- One sheet of a toothed rotor cap in a stepper motor; 22 are bonded into a cap, and six caps make the rotor.
- Datum: shaft axis, key at the top.
- Stator: 44 mm bore, teeth at 7.2° pitch with 1.65 mm gaps; the air gap is 0.12 mm.
- Shaft: 15.02 mm seat. A 3 mm wide key stands 1.2 mm above a 15 mm circle.
- Caps face each other in pairs across a ring magnet. The teeth of one must stand half a pitch, 3.6°, from those of the other, on the same key.
- The press tool must hold a finished cap at a known angle to the key.
- 0.67 N m a cap, 3,000 rpm; flux alternates at 350 Hz at full torque and at 2,500 Hz at top speed. The magnets beside it must stay below 150 °C.
- 660,000 a year.

Heat beside the magnets rules out a solid cap, because flux at 350 to 2,500 Hz would drive eddy currents through it. The sheet is 0.5 mm M400-50A, coated, and one die stamps teeth, bore, keyway and holes, so their angles always agree.

Fifty gaps, 1.65 mm wide and 1.2 mm deep, leave teeth of about 1.1 mm at 43.76 mm diameter. The pattern stands a quarter pitch off the keyway. A cap turned over on the key has it a quarter pitch off the other way, which makes the half pitch between a pair. One sheet therefore serves all six caps.

The 15 mm bore is 0.02 mm tight on the shaft and is honed once the cap is bonded; the tooth tips are ground on the shaft. The keyway is 3.03 mm wide and clears the key's top by 0.2 mm. Two 3 mm holes on a 25 mm circle take pins of the press tool.

The model, in CadQuery:

```python
"""Rotor cap lamination."""

import cadquery as cq

SHEET = 0.5                              # with its coat and varnish
BORE_D, AIR_GAP = 44, 0.12
ROTOR_TEETH = 50
TOOTH_GAP = 1.65
TOOTH_DEPTH = 1.2
TOOTH_ANGLE = 360 / ROTOR_TEETH
ROTOR_D = BORE_D - 2 * AIR_GAP
CAP_BORE = 15
CAP_KEYWAY_R = 0.25
INDEX_D, INDEX_CIRCLE = 3, 25            # for the pins of the press tool, which carry a cap to the key
BORE_KEYWAY_W, BORE_KEYWAY_DEPTH = 3.03, 1.4               # for the shaft's key

INDEX_HOLES = [(INDEX_CIRCLE / 2, 0), (-INDEX_CIRCLE / 2, 0)]

# The teeth stand a quarter pitch off the keyway: a cap turned over on the key is half a pitch on.
rotor_gaps = (
    cq.Workplane("XY")
    .polarArray(ROTOR_D / 2, 90 + 0.25 * TOOTH_ANGLE, 360, ROTOR_TEETH)
    .slot2D(2 * TOOTH_DEPTH, TOOTH_GAP)
    .extrude(SHEET)
)

cap_keyway = (
    cq.Workplane("XY", origin=(0, CAP_BORE / 2 - 1, 0))
    .box(BORE_KEYWAY_W, 1 + BORE_KEYWAY_DEPTH, SHEET, centered=(True, False, False))
    .edges("|Z")
    .fillet(CAP_KEYWAY_R)
)

lamination = (
    cq.Workplane("XY")
    .circle(ROTOR_D / 2)
    .circle(CAP_BORE / 2)
    .pushPoints(INDEX_HOLES)
    .circle(INDEX_D / 2)
    .extrude(SHEET)
    .cut(rotor_gaps)
    .cut(cap_keyway)
)

result = lamination
```
